The right wall of a turf aerator's welded frame closes the body and holds the outer ends of its moving parts (mm, y forward, z up). Welded inside it are a 50 square beam at y 0–50, z 237–287, and a front wall through (495,80), (495,130) and (584,357); covers lie over (0,323), (0,366), (83,498), (501,498) and (584,357), hinged on a strip that two M6 screws hold from above, 17 inboard at y 235 and 290. A carrier bolts on outside by M8 at (393,411), (500,411), (419,338) and (497,343), and its bearing, 97 long, 68 high, loaded with about 1 kN, reaches inside at (445,377); there are also M8 bolts at (334,473), (396,473), (244,245) and, as a pivot, (459,324), an M10 pivot at (83,328), and a skid's two 52 x 3 tabs, centred 30 and 102 from (22,235) down a 64° forward slope; 200 a year, outdoors.

The plate mostly joins other pieces, and its loads lie mostly in its own plane, so 3 mm S235 is enough. It is laser-cut with all its holes, folded, welded into the frame and powder coated.

- The outline follows the front wall and the covers, so they close against its edge.
- The bearing's window is 102 x 74 mm and follows its flange, with about 3 mm of room all round. The bearing passes through, and the carrier outside spreads its load over four bolts.
- The pivot at (459,324) gets a close 8.3 mm hole. The other M8 holes are 9 mm and the M10 hole is 11 mm.
- A 30 mm flange folds inward along the top from y 160 to 312 and takes the strip's two screws in 6.6 mm holes.
- A 22 mm flange at the rear, z 293 to 359, gives the cover's hem a face to lie on.
- Reliefs run 3 mm past both ends of each flange, so the bends do not tear.
- The skid's slots are 52.3 x 3.2 mm, which locates it for welding.

The model, in CadQuery:

```python
"""Right side plate."""

import cadquery as cq
from math import acos, cos, degrees, radians, sin


def polar(start, length, angle):
    return (start[0] + length * cos(radians(angle)), start[1] + length * sin(radians(angle)))


COVER_T = 2
BODY_T = 3
M6 = 6.6
M8 = 9
M10 = 11
M8_CLOSE = 8.3
SIDES = (1, -1)
HALF_W = 607
TOP = 500
ROOF = TOP - COVER_T
ROOF_REAR, ROOF_FRONT = (83, ROOF), (501, ROOF)
REAR_KNEE, FRONT_KNEE, FRONT_SHIN = (0, 366), (584, 357), (495, 130)
SILL_REAR, SILL_FRONT = (75, 80), (495, 80)
BEAM_Z = 237
SKID_AT, SKID_ANGLE, SKID_TAB, SKID_TABS = (22, 235), -64, 52, (30, 102)
PLATE_BOLTS = [(393, 411), (500, 411), (419, 338), (497, 343)]
MOUNT_SCREW_X = 590
MOUNT_SCREW_Y = (235, 290)
IDLER_PIVOT = (83, 328)
IDLER_ANCHOR = (244, 245)
CRANK = (445, 377)
CRANK_BEARING_SPAN = 76.2
RETRACTOR, RETRACTOR_SPAN = (365, 473), 62
CRADLE = (459, 324)


def rounded(body, middle, r):
    """Fillet the edge whose midpoint is at middle."""
    return body.edges(cq.selectors.NearestToPointSelector(middle)).fillet(r)


def holes(d, *places):
    return cq.Workplane("YZ").pushPoints(places).circle(d / 2).extrude(BODY_T, both=True)


def window(centre, length, width, r=1, angle=0):
    return (
        cq.Workplane("YZ", origin=(0, *centre))
        .transformed(rotate=(0, 0, angle))
        .rect(length, width)
        .extrude(BODY_T, both=True)
        .edges("|X")
        .fillet(r)
    )


def pair(centre, span, angle=0):
    return [polar(centre, s * span / 2, angle) for s in SIDES]


plate = (
    cq.Workplane("YZ")
    .polyline([SILL_REAR, SILL_FRONT, FRONT_SHIN, FRONT_KNEE, ROOF_FRONT, ROOF_REAR, REAR_KNEE, (0, BEAM_Z)])
    .close()
    .extrude(-BODY_T)
)
for corner, r in ((SILL_REAR, 10), (SILL_FRONT, 3), (FRONT_KNEE, 6), (ROOF_FRONT, 8), (ROOF_REAR, 8)):
    plate = rounded(plate, (-BODY_T / 2, *corner), r)

plate = plate.cut(window((236, ROOF), 158, 20))  # reliefs for the two flanges
plate = plate.cut(window((0, 326), 20, 72))

# two circles of radius 13 either side of one of 37, and the tangents between them
front, rear = pair(CRANK, CRANK_BEARING_SPAN)
spread = degrees(acos((37 - 13) / (CRANK_BEARING_SPAN / 2)))
crank_opening = (
    cq.Workplane("YZ")
    .moveTo(*polar(CRANK, 37, -spread))
    .lineTo(*polar(front, 13, -spread))
    .threePointArc(polar(front, 13, 0), polar(front, 13, spread))
    .lineTo(*polar(CRANK, 37, spread))
    .threePointArc(polar(CRANK, 37, 90), polar(CRANK, 37, 180 - spread))
    .lineTo(*polar(rear, 13, 180 - spread))
    .threePointArc(polar(rear, 13, 180), polar(rear, 13, 180 + spread))
    .lineTo(*polar(CRANK, 37, 180 + spread))
    .threePointArc(polar(CRANK, 37, 270), polar(CRANK, 37, -spread))
    .close()
    .extrude(BODY_T, both=True)
)
plate = plate.cut(crank_opening)

plate = (
    plate.cut(holes(M8, *PLATE_BOLTS, *pair(RETRACTOR, RETRACTOR_SPAN)))
    .cut(holes(M8_CLOSE, CRADLE))
    .cut(holes(M10, IDLER_PIVOT))
    .cut(holes(M8, IDLER_ANCHOR))
)
for along in SKID_TABS:
    plate = plate.cut(
        window(polar(SKID_AT, along, SKID_ANGLE), SKID_TAB + 0.3, BODY_T + 0.2, 0.2, SKID_ANGLE)
    )

roof_flange = (
    cq.Workplane("XZ", origin=(0, 160, 0))
    .polyline([
        (0, ROOF - 10), (0, ROOF), (-30, ROOF),
        (-30, ROOF - BODY_T), (-BODY_T, ROOF - BODY_T), (-BODY_T, ROOF - 10),
    ])
    .close()
    .extrude(-152)
)
roof_flange = rounded(roof_flange, (0, 160 + 152 / 2, ROOF), 2 * BODY_T)
roof_flange = rounded(roof_flange, (-BODY_T, 160 + 152 / 2, ROOF - BODY_T), BODY_T)

rear_flange = (
    cq.Workplane("XY", origin=(0, 0, 293))
    .polyline([(-22, 0), (0, 0), (0, 10), (-BODY_T, 10), (-BODY_T, BODY_T), (-22, BODY_T)])
    .close()
    .extrude(66)
)
rear_flange = rounded(rear_flange, (0, 0, 293 + 66 / 2), 2 * BODY_T)
rear_flange = rounded(rear_flange, (-BODY_T, BODY_T, 293 + 66 / 2), BODY_T)

mount_screws = (
    cq.Workplane("XY", origin=(0, 0, ROOF))
    .pushPoints([(MOUNT_SCREW_X - HALF_W, y) for y in MOUNT_SCREW_Y])
    .circle(M6 / 2)
    .extrude(-BODY_T)
)

result = plate.union(roof_flange).union(rear_flange).cut(mount_screws)
```
